This piece carries the guide rails of a moving table that takes 10 kg. It lies on a flat aluminium deck. Heights are from the deck; s runs along the travel and u across from the centreline.

- Two 12 mm rails, 425 mm long: u ±30, middle s 5.5, underside 6 mm up, M3 every 25 mm. They need a straight edge to lie against.
- Rail blocks span u 16.5 to 43.5, 9 mm up. The carriage passes 10 mm up outside them.
- Belt and clamp run 3 mm up, within u ±15.5.
- Drive parts rise from the deck at s −203 to −149 (u ±11) and s 203 to 262 (u ±20).
- Deck: M5 threads at s −170, −60, 60, 180, u ±51; 4 mm dowels at s −222 and 130, u −51.
- Home sensor: s 231.5, u 33, 6 mm up, plugged in from below (plug 8 × 4.5 mm). Its square-cornered socket, 10 mm along s and 5.6 mm across, reaches 6 mm down from its foot. Its foot spans s 228 to 251, u 27 to 39, with M3 screws at s 240.5 and 247.5.
- End plates at s −241 and 264, screwed at u ±44.5, 4.5 mm up.
- 300 a year.

Everything but the holes is constant along 505 mm, so the bed is an extrusion in 6063-T6, milled and anodised.

The section follows what passes over it. The middle is 2 mm thick and clears the belt by 1 mm. The rail seats are 6 mm, enough for the M3 screws, which reach 4.5 mm into them. The outer ledges are 8.5 mm: 0.5 mm under the blocks and 1.5 mm under the carriage. Their inner walls are the edges that the rails lie against. The die leaves a radius in that corner, so a cutter squares it. The cutter must also mill the seats and walls straight, since an extrusion of this length can bow by tenths of a millimetre. A section with them at finished size would leave the cutter nothing to take, and the rails would follow the bow, so the die leaves 1 mm more metal on each seat and inner wall.

Two windows let the drive parts through; the rear one runs out at the end. The M5 screws are countersunk, since the carriage passes just above. One dowel has a round hole and the other a slot along the travel, so the bed is held square without fighting the spacing. A pocket and port take the sensor, its socket and its plug. The port's corner radii are 2 mm, which clears the socket's corners by 0.36 mm; radii of 3 mm would foul them by 0.05 mm.

The model, in CadQuery:

```python
"""Y bed. x is s and y is u; z = 0 is the deck's underside, so heights here are 8 mm more than from the deck's top."""

import cadquery as cq


def pair(half, about=0):
    return (about - half, about + half)


def row(count, pitch, about=0):
    return [about + (k - (count - 1) / 2) * pitch for k in range(count)]


PITCH = {4: 0.7}
CLEARANCE = {5: 5.5}
COUNTERSINK = {5: 11.3}
DOWEL_D = 4
DOWEL_SLOT = (DOWEL_D + 2, DOWEL_D)  # where two dowels set one metal piece on another, the second meets a slot
DECK_T = 8
BAR_Y = (-222, 0, 130)
TRAVEL, MIDDLE, MOTOR, IDLER, SEAT, CARRIAGE = 300, 5.5, 235, -189.5, 14, 110
RAIL_U = pair(30)
RAIL_W = 12
RAIL_PITCH = 25
RAIL_SPARE = 125
SEAT_U, SHOULDER_H = (21, RAIL_U[1] + RAIL_W / 2), 3  # each rail's milled seat ends at a datum shoulder; the cut runs out past the metal inside and above
FLANGE_D = 22
STEADY_HALF = 20
SENSOR_U = 33
SENSOR_AHEAD = 21
SENSOR_SCREWS = (9, 16)
SENSOR_PAD, SENSOR_PORT = (29, 14, 3), (12, 7, 2)  # the port passes the lead's plug, and clears the socket's square corners
Y_HALF = 59
Y_ENDS = (-241, 264)
Y_LEDGE = 16.5
Y_SEAT_U, Y_FLOOR = (22, SEAT_U[1]), 10
Y_STOCK = 1  # what the die leaves on each seat and inner wall for the cutter
Y_BED_PORTS = [(u, 12.5) for u in pair(44.5)]
Y_BED_SCREWS = [(s, u) for s in (-170, -60, 60, 180) for u in pair(51)]
Y_BED_WINDOWS = {(MOTOR + 3, 0, SEAT): (72, 2 * STEADY_HALF + 1, 4.5), (IDLER + 13, 0, SEAT): (58, FLANGE_D + 4, 4.5)}
Y_DOWEL, Y_DOWEL_SLOT = [(s, -51) for s in BAR_Y[::2]]  # the dowels that stand out of the deck and hold the bed square


def window(point, width, height, r, depth):
    """The body of a rounded opening that goes down from a point."""
    return cq.Workplane("XY", origin=point).rect(width, height).extrude(-depth).edges("|Z").fillet(r)


def tapped(m, depth):
    """A blind thread along x from the origin, with the tap drill's hole under it."""
    pilot = m - PITCH[m]
    end = depth + 2.5 * PITCH[m]
    return (
        cq.Workplane("XY")
        .polyline([(0, 0), (0, m / 2), (depth, m / 2), (depth, pilot / 2), (end, pilot / 2), (end + 0.3 * pilot, 0)])
        .close()
        .revolve(360, (0, 0, 0), (1, 0, 0))
    )


# as extruded; the rail seats are then milled to size
wall, seat = Y_SEAT_U[1] - Y_STOCK, SEAT + Y_STOCK
half = [(Y_HALF, DECK_T), (Y_HALF, Y_LEDGE), (wall, Y_LEDGE), (wall, seat), (Y_SEAT_U[0] + Y_STOCK, seat), (Y_SEAT_U[0] - 3.5, Y_FLOOR)]
length = Y_ENDS[1] - Y_ENDS[0]
bed = (
    cq.Workplane("YZ", origin=(Y_ENDS[0], 0, 0))
    .polyline(half + [(-u, w) for u, w in reversed(half)])
    .close()
    .extrude(length)
    .edges("|X")
    .fillet(0.5)
)

# Square shoulders for the rails; a pad and a port for the home sensor
bed = bed.cut(
    cq.Workplane("XY", origin=(sum(Y_ENDS) / 2, 0, SEAT))
    .pushPoints([(0, u) for u in pair(sum(SEAT_U) / 2)])
    .rect(length, SEAT_U[1] - SEAT_U[0])
    .extrude(SHOULDER_H)
)
sensor_s = MIDDLE + (TRAVEL + CARRIAGE) / 2 + SENSOR_AHEAD
bed = bed.cut(window((sensor_s + 8, SENSOR_U, Y_LEDGE), *SENSOR_PAD, Y_LEDGE - SEAT))
bed = bed.cut(window((sensor_s, SENSOR_U, SEAT), *SENSOR_PORT, SEAT - DECK_T))

for at, size in Y_BED_WINDOWS.items():
    bed = bed.cut(window(at, *size, SEAT - DECK_T))

rail_screws = [(s, u) for s in row((TRAVEL + RAIL_SPARE) // RAIL_PITCH, RAIL_PITCH, MIDDLE) for u in RAIL_U]
sensor_screws = [(sensor_s + s, SENSOR_U) for s in SENSOR_SCREWS]
bed = (
    bed.copyWorkplane(cq.Workplane("XY", origin=(0, 0, Y_LEDGE)))
    .pushPoints(rail_screws + sensor_screws)
    .hole(3)
    .pushPoints([Y_DOWEL])
    .hole(DOWEL_D)
    .pushPoints([Y_DOWEL_SLOT])
    .slot2D(*DOWEL_SLOT)
    .cutThruAll()
    .pushPoints(Y_BED_SCREWS)
    .cskHole(CLEARANCE[5], COUNTERSINK[5], 90)
)

port = tapped(4, 10)
for u, w in Y_BED_PORTS:
    bed = bed.cut(port.translate((Y_ENDS[0], u, w)))
    bed = bed.cut(port.mirror("YZ").translate((Y_ENDS[1], u, w)))

result = bed
```
